At the foot of a kiosk's back, a removable panel carries the mains inlet and two data sockets, which people plug and unplug at every site with up to 60 N. Seen from behind, with the datum at the middle of the panel's lower edge, the recess for it is 16 mm deep and reaches 160.1 mm to each side, narrowing to 155.4 mm at 89 mm up, where the door begins 2 mm higher. M4 threads stand ready at ±148.1 mm, 18.2 mm up, and ±145.8 mm, 62.1 mm up, 1.2 mm under the outer face. All sockets are centred 44 mm up: the inlet (cut-out 27.5 × 47.5 mm, M3 screws ±20 mm) 70 mm to the left, USB (15 × 8 mm) 20 mm and RJ45 (16 × 14 mm) 70 mm to the right, both with M3 screws ±14 mm. A separate M4 stud, welded to the panel's inner face 112 mm to the right and 68 mm up, takes its earth lead. Indoors; 1,200 a year.

Plugging pushes on the middle of a panel more than 300 mm wide, so a flat 1.2 mm sheet would spring. I fold all four edges in by 13 mm, which makes a shallow pan: stiff, with no raw edge outside, and 3 mm short of the recess's floor.

The sheet is 1.2 mm DC01, so its inner face sits right on the four threads. The outline follows the narrowing recess with 1.5 mm of gap a side, from 317 mm wide below to 308 mm above. The screw holes are 5.5 mm, to absorb the spread of a welded recess.

The inlet is fixed from outside and takes the hardest pulls, so its holes take clinched M3 nuts. They are 4.25 mm, +0.08/0, since a nut's shank may measure 4.22 mm, and a hole of 4.2 mm would be 0.02 mm too tight for it. The data sockets have their own threads, and 3.4 mm holes do for them. A laser cuts every opening in the same blank, so another country's socket is a change of file, not of tool.

CAD program (OpenSCAD, mm):

```openscad
// Port panel, seen from behind: x to the right, y up, z outward from the outer face.
//
// The origin lies 102 mm below the middle of the panel's lower edge.

$fn = 96;
eps = 0.01;

THIN = 1.2;  // this panel's sheet, and its inside bend radius
M3_CLEAR = 3.4;
M4_CLEAR = 4.5;
CLINCH_M3_HOLE = 4.25;  // +0.08/0, for a self-clinching nut whose shank may measure 4.22
FOOT_W = 411;
TAPER = 3;  // every wall leans in by this
JAMB_IN = 40;
PANEL_GAP = 1.5;
PAN_DEEP = 13;
PORT_V = [102, 191];
PANEL_SCREW_IN = 51;
PANEL_SCREW_V = [123, 167];
PORTS_V = 146;
INLET_X = -70;
NETWORK_X = 70;
USB_X = 20;
INLET_CUT = [27.5, 47.5];
INLET_EAR = 20;
SOCKET_EAR = 14;
NETWORK_CUT = [16, 14];
USB_CUT = [15, 8];

SLANT = atan(sin(TAPER));  // of the back's edges, in its own plane
HINGE_SIDE = 1;
LOCK_SIDE = -1;

bend = 2 * THIN;  // outside bend radius

// A place on the back, inset from one of its slanted edges and square to that edge.
module jamb(side, inset, v) {
    translate([side * FOOT_W / 2, 0])
        rotate(side * SLANT)
            translate([-side * inset, v])
                children();
}

module pair(dx, about = [0, 0]) {
    for (side = [-1, 1])
        translate([about[0] + side * dx, about[1]])
            children();
}

function arc(r, from, to, steps = $fn / 4) =
    [for (i = [0:steps])
        let (a = from + (to - from) * i / steps)
        [r * cos(a), r * sin(a) - bend]];

// Section of a folded edge: x outward from the flat sheet, y up.
module bent() {
    polygon(concat(
        [[THIN, -PAN_DEEP], [bend, -PAN_DEEP]],
        arc(bend, 0, 90),
        [[-eps, 0], [-eps, -THIN]],
        arc(THIN, 90, 0)
    ));
}

// How far from the middle of the back a line lies that is inset from its edge.
function jamb_x(v, inset) = FOOT_W / 2 - v * sin(TAPER) - inset / cos(SLANT);

function between_jambs(low, high, inset) =
    [for (p = [[1, low], [1, high], [-1, high], [-1, low]])
        [p[0] * jamb_x(p[1], inset), p[1]]];

// A rear panel between two heights, with its four edges folded in.
// Children are cut out of the flat sheet.
module pan(span) {
    corners = between_jambs(span[0] + bend, span[1] - bend, JAMB_IN + PANEL_GAP + bend);

    translate([0, 0, -THIN])
        linear_extrude(THIN)
            difference() {
                polygon(corners);
                children();
            }

    for (i = [0:3]) {
        a = corners[i];
        way = corners[(i + 1) % 4] - a;
        translate([a[0], a[1], 0])
            rotate(atan2(way[1], way[0]))
                translate([norm(way) - THIN, 0, 0])
                    rotate([90, 0, -90])
                        linear_extrude(norm(way) - 2 * THIN)
                            bent();
    }
}

module rounded_rectangle(size, r) {
    offset(r = r)
        square([size[0] - 2 * r, size[1] - 2 * r], center = true);
}

pan(PORT_V) {
    // IEC 60320 C14, RJ45, USB A
    for (port = [[INLET_X, INLET_CUT], [NETWORK_X, NETWORK_CUT], [USB_X, USB_CUT]])
        translate([port[0], PORTS_V])
            rounded_rectangle(port[1], 1);

    pair(INLET_EAR, [INLET_X, PORTS_V])
        circle(d = CLINCH_M3_HOLE);

    for (x = [NETWORK_X, USB_X])
        pair(SOCKET_EAR, [x, PORTS_V])
            circle(d = M3_CLEAR);

    for (v = PANEL_SCREW_V, side = [HINGE_SIDE, LOCK_SIDE])
        jamb(side, PANEL_SCREW_IN, v)
            circle(d = M4_CLEAR + 1);
}
```
